A 24 V power supply, 215 × 115 × 30 mm and 0.76 kg, lies flat on a thick steel base plate in an exhibit's stand. One of these parts holds it down along each long side. Datum: the middle of that side's lower edge, with x along the side, y away from it and z up.

- Supply: two M4 threads, 5 mm deep, at x ±75, z 12.5.
- Base plate: two M4 threads at x ±50, y 19.
- A removable steel cover drops over the supply afterwards. Its wall stands from y 12.5 to 13.3, and its lower edge hangs 2 mm above the plate. One of the cover's feet begins 86 mm from the middle.
- The screws into the plate must stay outside that cover.
- Load: knocks in transport, about 20 N on each part.
- Dry, indoors. 40 a year.

The load is small, so the cover decides the shape. Whatever reaches the plate's threads must pass under a wall that hangs 2 mm up. I use 1.5 mm S235 sheet, which leaves 0.5 mm there. It is laser-cut and bent once to an L, with no tool of its own.

The foot is 26 mm deep. An M4 button head at y 19 starts at 15.2 mm, so it clears the cover's wall by 1.9 mm, and 7 mm of sheet remains beyond the hole's centre. The upright leg is 22 mm high, which leaves 9.5 mm above its holes' centres.

At 170 mm long, the angle runs 10 mm past the outer holes and stops 1 mm short of the cover's foot. All four holes are 4.5 mm, so the supply can shift a little before the screws are tightened.

The part in build123d (millimetres):

```python
"""Supply angle."""

from build123d import *

CLEAR = {2: 2.4, 2.5: 2.9, 3: 3.4, 4: 4.5, 5: 5.5, 6: 6.6, 8: 9, 2.2: 2.6, 2.9: 3.4, 3.5: 4}
FAR = 400
Y = Vector(0, 1, 0)
Z = Vector(0, 0, 1)


def spots(out, points):
    """Places on a face, each with its z along out."""
    return [Location(Plane(Vector(p), z_dir=out)) for p in points]


def both(*points):
    """Each point and its twin across the middle."""
    return [(s * p[0], *p[1:]) for p in points for s in (1, -1)]


def level(z, points):
    return [(x, y, z) for x, y in points]


def upright(y, points):
    return [(x, y, z) for x, z in points]


def rod(a, b, d):
    return Solid.make_cylinder(d / 2, (Vector(b) - Vector(a)).length, Plane(Vector(a), z_dir=Vector(b) - Vector(a)))


def cut(*tools):
    add(list(tools), mode=Mode.SUBTRACT)


def drill(places, d, depth):
    cut(*[rod((0, 0, 0), (0, 0, -depth), d).moved(at) for at in places])


def through(t, *groups):
    """Holes through a flat plate, as pairs of points and diameter."""
    for points, d in groups:
        drill(spots(Z, level(t, points)), d, t)


def angle(foot, high, width, t):
    """A bent L with its outer corner on the X axis: the foot runs along +y, the other leg up."""
    with BuildSketch(Plane.YZ) as side:
        RectangleRounded(FAR, FAR, 2 * t, align=(Align.MIN, Align.MIN))
        with Locations((t, t)):
            RectangleRounded(FAR, FAR, t, align=(Align.MIN, Align.MIN), mode=Mode.SUBTRACT)
        Rectangle(foot, high, align=(Align.MIN, Align.MIN), mode=Mode.INTERSECT)
    extrude(side.sketch, width / 2, both=True)


SUPPLY_HOLES = both((75, 12.5))
SUPPLY_ANGLE, SUPPLY_ANGLE_HOLES = (26, 22, 170, 1.5), both((50, 19))  # foot, height, length, thickness

t = SUPPLY_ANGLE[3]
with BuildPart() as part:
    angle(*SUPPLY_ANGLE)
    through(t, (SUPPLY_ANGLE_HOLES, CLEAR[4]))
    drill(spots(-Y, upright(0, SUPPLY_HOLES)), CLEAR[4], t)

result = part.part
```
